Two folding blades make one drone propeller. This part joins them to the motor from below; a second plate lies over the blades. 1,600 a year. Datum: motor axis, on the motor's top face.
- Motor face: 46 mm across, with four M4 threads on a circle of 31 mm, at 45° to the line of the blades. The shaft's head stands up in the middle, 22 mm across and 2 mm high.
- Blade pivots: 40 mm either side of the axis. Each blade's boss is 30 mm across and turns on a bush, 10 mm across; the boss's middle lies 9 mm above this part. An M6 screw comes down through the upper plate and the bush, and its end reaches 5.5 mm into this part.
- At 3,500 rpm each blade pulls outward with about 3.2 kN; the two pulls oppose each other.
- Balance matters. So does corrosion: the propeller stands in spray.

The pivot screws end here, so the plate has to hold their threads: 6 mm of 7075-T6 gives M6 its 5.5 mm of engagement in a strong alloy. The part is flat, so it is laser-cut; the threads are then tapped, and it is tumbled and anodised. The middle hole is cut 0.5 mm small and bored to size before tumbling: it has only 0.1 mm of play on the shaft's head, and a laser can miss by as much in 6 mm plate.

The outline is a 44 mm disc, nearly as wide as the motor's face, with a lobe 32 mm across round each pivot to back the blade's boss. Straight tangents join them, so there is no notch. The shape is symmetrical, which keeps it in balance.

A 22.1 mm hole clears the shaft's head and lets the plate lie flat. That is the narrowest section: (44 − 22.1) x 6 = 131 mm². If the upper plate took no share, the blades' pull would give 3,200 / 131 = 24 MPa of tension. It acts 9 + 3 = 12 mm above the plate's mid-plane, so it would also bend the plate, with 3,200 x 12 / (21.9 x 6² / 6) = 292 MPa. The sum, 316 MPa, is under the alloy's yield of some 460 MPa, but leaves little against fatigue at the holes' edges. So the upper plate is needed: it ties the pivots' tops together and takes most of the bending.

The part in CadQuery (millimetres):

```python
"""Hub plate."""

import math
import cadquery as cq

CLEAR = {3: 3.4, 4: 4.5, 5: 5.5, 6: 6.6, 8: 8.5, 10: 10.5, 12: 12.5}
SHAFT_HEAD = (22, 2)
HUB_CIRCLE = 31
HUB_T = 6
HUB_D = 44
HUB_END = 32
PIVOT_X = 40

PIVOTS = [(PIVOT_X, 0), (-PIVOT_X, 0)]


def hub_outline():
    """Two tangent-sided lobes on a round middle."""
    big, small = HUB_D / 2, HUB_END / 2
    lean = math.acos((big - small) / PIVOT_X)
    x1, y1 = big * math.cos(lean), big * math.sin(lean)
    x2, y2 = PIVOT_X + small * math.cos(lean), small * math.sin(lean)
    return (
        cq.Workplane("XY")
        .moveTo(x1, y1)
        .lineTo(x2, y2)
        .threePointArc((PIVOT_X + small, 0), (x2, -y2))
        .lineTo(x1, -y1)
        .threePointArc((0, -big), (-x1, -y1))
        .lineTo(-x2, -y2)
        .threePointArc((-PIVOT_X - small, 0), (-x2, y2))
        .lineTo(-x1, y1)
        .threePointArc((0, big), (x1, y1))
        .close()
    )


def make_hub_plate():
    return (
        hub_outline()
        .extrude(HUB_T)
        .faces(">Z")
        .workplane(origin=(0, 0, HUB_T))
        .hole(SHAFT_HEAD[0] + 0.1)
        .faces(">Z")
        .workplane(origin=(0, 0, HUB_T))
        .polarArray(HUB_CIRCLE / 2, 45, 360, 4)
        .hole(CLEAR[4])
        .faces(">Z")
        .workplane(origin=(0, 0, HUB_T))
        .pushPoints(PIVOTS)
        .hole(6)
    )


result = make_hub_plate()
```
